Each large joint drive has three stepped planets. This part is the planet's small step, and it also carries the large one. With twelve in a robot we need 24 a year.

Take the output face as z = 0, with the gears behind it. The small step has 21 teeth of module 1.25 and drives an internal ring of 72 teeth, which lies between z = -21 and -11. The large step is a separate wheel of 33 teeth with a 21.5 mm bore, lying between -28.7 and -22. The planet turns on a 12 mm hardened pin through a full row of 2 mm needles. Thrust washers of 18 mm outside diameter face it at z = -28.9 and -10.9.

At peak torque the ring takes 2.4 kN from each planet, so 31 N m passes between the two steps. The planet turns at about 1,150 rpm in grease. The output ring is slid over all three planets blind.

Tooth load settles the steel. 2,400 N on 10 mm of face at module 1.25, with a form factor of 0.33, gives 2,400/(10 × 1.25 × 0.33) = 580 MPa at the root. I use 16MnCr5, hobbed and case-hardened.

The two steps are separate pieces because a hobbing cutter for the small one would run into the larger wheel. The teeth are 11 mm long, from z = -22 to -11, and cover the ring's full face. Behind them a plain shank of 21.56 mm takes the wheel, shrunk on 0.06 mm tight to carry the 31 N m.

The 16 mm bore is itself the needles' outer race, which saves a bearing shell and leaves 3.6 mm of steel under the tooth roots. Shrinking the wheel on squeezes the bore, so it is honed to size afterwards. A 0.4 mm chamfer on the tooth tips in front helps the planet find the ring's gaps.

The model, in CadQuery:

```python
"""Large planet pinion."""

import math
import cadquery as cq

LEAD = 0.4
PINION = 21  # teeth of the planet's small step
BACKLASH = 0.05  # of the module, off each gear

module = 1.25
needle = (12, 16, 18)  # a planet's pin, its bore round a full row of needles, and the outside of its DIN 988 washers
web, plate, face_out, face_fixed = 7, 3, 10, 7  # output web, carrier plates, face of the output ring, face of the fixed ring
wheel_press = 0.06  # A planet's large step is shrunk on so tight.

z_teeth = -web - plate - 1
z_ring = z_teeth - face_out - 1
z_motor = z_ring - face_fixed


def polar(d, angle):
    return d / 2 * math.cos(math.radians(angle)), d / 2 * math.sin(math.radians(angle))


def flank(module, teeth):
    """Root, middle and tip of an involute flank as (diameter, half the tooth's angle)."""
    pitch, pressure = module * teeth, math.radians(20)
    base = pitch * math.cos(pressure)
    involute = lambda a: math.tan(a) - a
    half = (math.pi / 2 - BACKLASH) / teeth + involute(pressure)
    low, high = pitch - 2.5 * module, pitch + 2 * module
    start = max(low, base)
    return low, [(d, math.degrees(half - involute(math.acos(min(1, base / d))))) for d in (start, (start + high) / 2, high)]


def gear(module, teeth, start, end):
    """A spur gear with a tooth on +y."""
    root, ((foot, wide), (mid, half), (tip, narrow)) = flank(module, teeth)
    profile = cq.Workplane("XY", origin=(0, 0, start)).moveTo(*polar(root, 90 - wide))
    for k in range(teeth):
        middle = 90 + 360 * k / teeth
        profile = (
            profile.lineTo(*polar(foot, middle - wide))
            .threePointArc(polar(mid, middle - half), polar(tip, middle - narrow))
            .threePointArc(polar(tip, middle), polar(tip, middle + narrow))
            .threePointArc(polar(mid, middle + half), polar(foot, middle + wide))
            .lineTo(*polar(root, middle + wide))
            .threePointArc(polar(root, middle + 180 / teeth), polar(root, middle + 360 / teeth - wide))
        )
    return profile.close().extrude(end - start)


# A planet's two ends, between its washers.
low, high = z_motor + 0.2, z_teeth
tip = module * (PINION + 2)
shank = math.ceil(34 * module) / 2 + wheel_press

lead = (
    cq.Workplane("XZ")
    .polyline([(tip / 2 - LEAD, high), (tip / 2 + 1, high), (tip / 2 + 1, high - LEAD - 1)])
    .close()
    .revolve(360, (0, 0), (0, 1))
)
seat = (
    cq.Workplane("XY", origin=(0, 0, low))
    .circle(shank / 2)
    .extrude(z_ring - low)
    .faces("<Z")
    .edges()
    .chamfer(0.3)
)
bore = cq.Workplane("XY", origin=(0, 0, low)).circle(needle[1] / 2).extrude(-low)

result = gear(module, PINION, z_ring, high).cut(lead).union(seat).cut(bore)
```
